Design the large gear that drives one rotor of a toy quadcopter. Heights are from the lower bearing flange's underside, up positive, in mm.

It meshes with a PA6 pinion at 10.5 centres: 12 teeth, module 0.3, 20°, profile shift +0.3, teeth thinned by 0.03, from −4.2 to −0.9. Total backlash should be 0.1. The gear sits on a steel shaft whose knurled 1.4 end stops at −4.7. The gear's top face must come to −0.35 with the shaft fully home, and in flight it pushes up on the flange with up to 0.3 N.

The housing's wall is at radius 9.15. The motor's face is at −0.2, beyond radius 7. The floor is at −4.6, with an opening 10 across on the axis that goes deeper. Speed is 7,500 rpm, torque 6 mN m when blocked. Every gram counts. 400,000 a year.

At 10.5 mm centres and module 0.3 the pair has 70 teeth, so this gear has 58. A profile shift of −0.3 balances the pinion's and keeps the centre distance. Thinning the teeth by 0.07 mm brings the backlash to 0.1 mm.

Acetal suits it: it runs dry against the PA6 pinion and the bronze flange, and it moulds accurately. A blocked rotor puts only 6 / 8.7 = 0.7 N on the teeth, so a face of 1.4 mm is enough.

The rim keeps that width. Inside it the web is 0.8 mm with five 4.4 mm holes, which saves weight.

The hub is 3.6 mm across and grips the shaft over nearly 4 mm, more than twice the gear's width, so the gear runs true. Its bore is blind with a 0.8 mm floor. The shaft bottoms there, which sets the top face, and the hub's lower end dips into the opening in the housing's floor.

The part in FreeCAD (millimetres):

```python
"""Main gear. The lower bearing flange's underside, the brief's zero, is at z = 19.3 here; up is positive."""

import math
import FreeCAD as App
import Part
from FreeCAD import Vector

DRAFT = 1.0
MODULE = 0.3
GEAR_TEETH = 58
PINION_SHIFT = 0.3
DEDENDUM = 1.4
GEAR_BACKLASH = 0.07
GEAR_Z, GEAR_W, GEAR_WEB, GEAR_RIM_R, GEAR_HUB_D = 16.1, 1.4, 0.8, 7.3, 3.6
GEAR_HOLES, GEAR_HOLE_D, GEAR_HOLE_R = 5, 4.4, 4.8
BUSH_FLANGE_H = 0.5
TUBE_Z = 19.8
SHAFT_END_D = 1.4
SHAFT_Z = 14.6
SEAT_FLOOR = 0.8
KNURL_PRESS = 0.08
END_PLAY = 0.4


def tan(degrees):
    return math.tan(math.radians(degrees))


def polar(r, degrees, z=0):
    return Vector(r * math.cos(math.radians(degrees)), r * math.sin(math.radians(degrees)), z)


def post(d, z0, z1, draft=DRAFT):
    """A round post or hole, d across at z0, that widens toward z1."""
    height = abs(z1 - z0)
    return Part.makeCone(d / 2, d / 2 + height * tan(draft), height, Vector(0, 0, z0), Vector(0, 0, z1 - z0))


def seat_hole(z0, z1, d):
    """A cored hole from z0 to z1, d across, with a lead-in at z0."""
    lead = math.copysign(0.3, z1 - z0)
    axis = Vector(0, 0, lead)
    mouth = Part.makeCone(d / 2 + 0.2, d / 2, abs(lead), Vector(0, 0, z0), axis)
    bore = Part.makeCylinder(d / 2, abs(z1 - z0 - lead), Vector(0, 0, z0 + lead), axis)
    return mouth.fuse(bore)


def spline(points):
    curve = Part.BSplineCurve()
    curve.interpolate(points)
    return curve.toShape()


def gear_outline(teeth, shift, backlash, z):
    """Involute teeth at 20 degrees; the first tooth points along +x."""
    pitch = MODULE * teeth / 2
    base, tip, root = pitch * math.cos(math.radians(20)), pitch + MODULE * (1 + shift), pitch - MODULE * (DEDENDUM - shift)
    thickness = MODULE * (math.pi / 2 + 2 * shift * tan(20)) - backlash

    def involute(r):
        a = math.acos(min(base / r, 1))
        return math.tan(a) - a

    def half(r):
        return math.degrees(thickness / (2 * pitch) + involute(pitch) - involute(r))

    low, edges = max(base, root), []
    radii = [low + (tip - low) * t for t in (0, 0.2, 0.55, 1)]
    for k in range(teeth):
        mid = 360 * k / teeth
        rising = [polar(r, mid - half(r), z) for r in radii]
        falling = [polar(r, mid + half(r), z) for r in radii[::-1]]
        gap = [falling[-1], polar(root, mid + 180 / teeth, z), polar(low, mid + 360 / teeth - half(low), z)]
        edges += [
            spline(rising),
            Part.LineSegment(rising[-1], falling[0]).toShape(),
            spline(falling),
            Part.Arc(*gap).toShape(),
        ]
    return Part.Face(Part.Wire(edges))


def make_main_gear():
    hub_top = TUBE_Z - BUSH_FLANGE_H - 7 / 8 * END_PLAY
    gear = gear_outline(GEAR_TEETH, -PINION_SHIFT, GEAR_BACKLASH, GEAR_Z).extrude(Vector(0, 0, GEAR_W))
    for k in range(GEAR_HOLES):
        center = polar(GEAR_HOLE_R, 360 * k / GEAR_HOLES, GEAR_Z - 1)
        gear = gear.cut(Part.makeCylinder(GEAR_HOLE_D / 2, GEAR_W + 2, center))
    gear = gear.cut(post(2 * GEAR_RIM_R, GEAR_Z + GEAR_WEB, GEAR_Z + GEAR_W, 3))
    gear = gear.multiFuse([
        post(GEAR_HUB_D, GEAR_Z, hub_top, -DRAFT),
        post(GEAR_HUB_D, GEAR_Z, SHAFT_Z - SEAT_FLOOR, -DRAFT),
    ]).removeSplitter()
    gear = gear.cut(seat_hole(hub_top, SHAFT_Z, SHAFT_END_D - KNURL_PRESS))
    return gear.removeSplitter()


result = make_main_gear()
Part.show(result)
```
